The left upright of an outward-opening sash hangs on a folding stay beside it. Heights are from the stile's lower end, depths from its room face.

It is 563 mm long and covers the ends of two rails, 21 mm deep. Their 2.8 mm screw ports lie at depth 15.8, 6 and 21.5 mm from each end of the stile, for ST3.5 x 19 screws with 6.6 mm heads. The inner edge, 20.3 mm from the outer face, holds the pane's gasket in a pocket 9.2 wide and 7 deep, starting at depth 1.4, with 0.6 x 1.2 mm nibs at its mouth.

The stay's flat bar lies on the outer face. ST3.5 screws hold it at heights 403.5, 463.5 and 513.5, depths 9.8, 8.8 and 8. Rivet heads and springs, 8 mm across, stand up to 2 mm into the stile at heights 428.5 and 533.5, depths 9.4 and 7.6. One screw may carry 200 N sideways.

Rain must be kept off the stay's arms, which reach depth 18. The stay's track has its face 10.5 mm outboard of the stile, and the sash's top corner passes over it. We need 60,000 a year.

The pocket, the screw pad and the rain cover can all be drawn into one section, so the stile is a 6063-T6 extrusion, sawn, drilled in a jig and powder coated.

Walls are 1.4 mm. Under the stay's bar the outer wall is 3 mm, so a tapping screw at 200 N bears at 200 / (3.5 x 3) = 19 MPa. Pilot holes are 2.8 mm. Two 11 mm holes through this pad take the rivet heads.

The rails' screws bear on the inner wall, through 3.8 mm holes. Their heads pass through 7.2 mm holes in the outer wall.

A flange along the back edge covers the arms from outside. It stands out 10 mm, which leaves 0.5 mm to the track's face when the top corner passes over. Its inner face is at depth 19.6, clear of the arms.

The model, in FreeCAD:

```python
"""Left stile. x runs down it from the middle of its length; its room face is at y = 19 and its outer face at z = 22.7."""

import FreeCAD as App
import Part
from FreeCAD import Vector
from math import asin, cos, sin, sqrt

SIZE = 600
HALF = SIZE / 2
WALL, PAD, EDGE_R = 1.4, 3, 0.4  # walls, screw pads and their corners
PILOT, CLEAR, ACCESS = 2.8, 3.8, 7.2  # holes for ST3.5 tapping screws and their heads
JAMB_LIP = 5
FOOT_Z, STAY_Y, SEAT = 252, 26, JAMB_LIP + 2.2
TRACK_W = 18
TRACK_H = 5
TRACK_T = 0.91
ARM_T = 1.9
SPACER_T = 3
STRUT, KNEE, BRACE, LINK, SLIDER = 195, 135, 95, 40, 30  # between pivots
STRUT_OUT = 2.4  # the strut leans, so that a push on the sash starts it outward
BAR_TIP = 141
BAR_SCREWS = (-25, 35, 85)
BAR_PITCH = KNEE + BRACE + SLIDER + LINK - STRUT
RIDGE_H = 1.6
SLIDER_LEVEL = TRACK_H - TRACK_T - ARM_T
BRACE_LEVEL = SLIDER_LEVEL + RIDGE_H + ARM_T
STRUT_LEVEL = BRACE_LEVEL + SPACER_T
BAR_LEVEL = STRUT_LEVEL + ARM_T + SPACER_T
STACK = BAR_LEVEL + ARM_T


def on_bar(x):
    """A point on the shut bar, whose tip lies over the middle of the track."""
    return STRUT_PIN + Vector(sqrt(BAR_TIP**2 - STRUT_OUT**2), -STRUT_OUT, 0) * (x / BAR_TIP)


LEAN = asin(STRUT_OUT / STRUT)
STRUT_PIN = Vector(cos(LEAN), sin(LEAN), 0) * STRUT
TOP_PIN = on_bar(BAR_PITCH)
BAR_RELIEF = 11
SASH_Y, SASH_BACK = 19, 40
STILE_OUT = SEAT + STACK
STILE_IN = 43
RAIL_OUT = 18.5
REBATE, NIB, NIB_H, FLANGE = 7, 0.6, 1.2, 10
STILE_L = SIZE - 2 * RAIL_OUT
RAIL_PORTS = [(34.8, u) for u in (24.5, 40)]
PANE_Y = 25
POCKET = PANE_Y - SASH_Y - WALL  # half the width of the pane's pocket


def strip(y0, y1, u0, u1):
    """A rectangular bar over the whole length of the stile."""
    return Part.makeBox(STILE_L, y1 - y0, u1 - u0, Vector(-STILE_L / 2, y0, u0))


def sash_tube(outer, inner):
    """A tube with a pocket for the pane, whose mouth has two nibs for the gasket."""
    floor = inner - REBATE
    return (
        strip(SASH_Y, SASH_BACK, outer, inner)
        .cut(strip(SASH_Y + WALL, SASH_BACK - WALL, outer + WALL, floor - WALL))
        .cut(strip(PANE_Y + POCKET + WALL, SASH_BACK - WALL, floor - WALL, inner - WALL))
        .cut(strip(PANE_Y - POCKET, PANE_Y + POCKET, floor, inner - NIB_H))
        .cut(strip(PANE_Y - POCKET + NIB, PANE_Y + POCKET - NIB, floor, inner))
    )


def holes(points, z, d, deep):
    """Cutters for holes along z, from their mouths at height z."""
    return [Part.makeCylinder(d / 2, deep, Vector(x, y, z)) for x, y in points]


def up_member(x, hand):
    """A place on the stay, along an upright member; hand is -1 on the left and 1 on the right."""
    return hand * (FOOT_Z + x - HALF)


def on_stile(pins, hand):
    return [(up_member(p.x, hand), STAY_Y + p.y) for p in pins]


SASH_SCREWS = [(end * (HALF - u), y) for end in (-1, 1) for y, u in RAIL_PORTS]

hand = -1

stile = (
    sash_tube(STILE_OUT, STILE_IN)
    .fuse(strip(SASH_Y, STAY_Y + TRACK_W / 2, STILE_OUT, STILE_OUT + PAD))  # takes the bar's screws
    .fuse(strip(SASH_BACK - WALL, SASH_BACK, STILE_OUT - FLANGE, STILE_OUT))  # covers the stay's arms, and passes over its track when open
    .removeSplitter()
)

# the undersides of the nibs stay sharp
long_edges = [e for e in stile.Edges if e.Length > STILE_L - 1]
stile = stile.makeFillet(
    EDGE_R,
    [e for e in long_edges if abs(e.CenterOfMass.z - (STILE_IN - NIB_H)) > 0.01],
)

result = stile.cut(
    holes(SASH_SCREWS, STILE_OUT, ACCESS, PAD)
    + holes(SASH_SCREWS, STILE_IN - WALL, CLEAR, WALL)
    + holes(on_stile([on_bar(x) for x in BAR_SCREWS], hand), STILE_OUT, PILOT, PAD)
    + holes(on_stile([STRUT_PIN, TOP_PIN], hand), STILE_OUT, BAR_RELIEF, PAD)
)
Part.show(result)
```
